A glowing border surrounds the drawers of a delivery robot and shows its state from down a corridor. Datum: the flat front face of the shell; mm.
- Shell: 3 thick, with an opening 283.6 wide and 468.6 high, corners R16.8, top edge slightly arched (R1,891). The opening has a 1 mm bevel in front. Its cut edge must be hidden.
- Drawer fronts: together 274 wide and 459 high, corners R12, centred in the opening. They stand 2 proud of the face, slide out through the border and need 2 clear all round.
- Light: an LED strip glued behind the shell, 3 to 4.5 behind the face, shines inward across the opening's edge.
- No fasteners may show.
- Wiped daily, and knocked by trays and bins.
- One per robot, 1,000 a year.

The border has to catch light behind the shell and show it in front. An L-shaped section does both: a sleeve passes through the opening, and a flange lies on the face. I mould it in opal polycarbonate, which spreads the light and stands knocks.

Between shell and drawers there are 4.8 mm. The sleeve takes 2.5 mm of that, with 0.3 mm to the shell and 2 mm to the drawers. It reaches 9 mm behind the face, well past the LED strip, so all of the strip shines into it.

The flange is 12 mm wide overall and 2.5 mm thick, and covers the shell's cut edge by 9 mm. It is bonded to the face, so no screw shows. Its outer front edge is rounded 1.2 mm for hands and cloths. The inside corner between flange and sleeve has a 1 mm radius, which the shell's bevel clears. Sleeve and flange have slight draft for the mould.

The model, in FreeCAD:

```python
"""Light frame, where it sits in the robot: the shell's flat front face lies at y = -150 and looks toward -y; z runs up from the floor."""

import math

import FreeCAD as App
import Part
from FreeCAD import Vector

THIN_WALL = 2.5
ROOT_R = 1
FACE_Y = -150
FRAME_HALF, FRAME_Z, FRAME_TOP, FRAME_ARCH, FRAME_CORNER, FRAME_W, FRAME_DEEP = 151, 348, 835, 1900, 26, 12, 9


def tapered(first, second):
    """A drafted prism between two placed outlines."""
    return Part.makeLoft([first, second], True, True)


def door_outline(inset, y):
    """The lit outline, or a line that far inside it, upright at y."""
    # every inset shares the same arc centres
    x = FRAME_HALF - FRAME_CORNER
    low = FRAME_Z + FRAME_CORNER
    arch_z = FRAME_TOP - FRAME_ARCH
    lean = math.acos(x / (FRAME_ARCH - FRAME_CORNER))
    high = arch_z + (FRAME_ARCH - FRAME_CORNER) * math.sin(lean)
    r = FRAME_CORNER - inset

    def arc(cx, cz, radius, start, end):
        points = [Vector(cx + radius * math.cos(a), y, cz + radius * math.sin(a))
                  for a in (start, (start + end) / 2, end)]
        return Part.Arc(*points).toShape()

    def line(x1, z1, x2, z2):
        return Part.LineSegment(Vector(x1, y, z1), Vector(x2, y, z2)).toShape()

    return Part.Wire([
        line(-x, low - r, x, low - r),
        arc(x, low, r, -math.pi / 2, 0),
        line(x + r, low, x + r, high),
        arc(x, high, r, 0, lean),
        arc(0, arch_z, FRAME_ARCH - inset, lean, math.pi - lean),
        arc(-x, high, r, math.pi - lean, math.pi),
        line(-x - r, high, -x - r, low),
        arc(-x, low, r, math.pi, 3 * math.pi / 2),
    ])


front, back, sleeve = FACE_Y - THIN_WALL, FACE_Y + FRAME_DEEP, FRAME_W - THIN_WALL

part = tapered(door_outline(0, FACE_Y), door_outline(0.1, front))
part = part.makeFillet(1.2, [e for e in part.Edges if abs(e.CenterOfMass.y - front) < 0.01])

part = part.fuse(tapered(door_outline(sleeve, FACE_Y), door_outline(sleeve + 0.2, back)))
# the root of the sleeve is the inner wire of the flange's back face
flange = [f for f in part.Faces if len(f.Wires) == 2 and abs(f.CenterOfMass.y - FACE_Y) < 0.01][0]
root = min(flange.Wires, key=lambda w: w.Length)
part = part.makeFillet(ROOT_R, root.Edges)

part = part.cut(tapered(door_outline(FRAME_W, front), door_outline(FRAME_W - 0.25, back)))

result = part
Part.show(result)
```
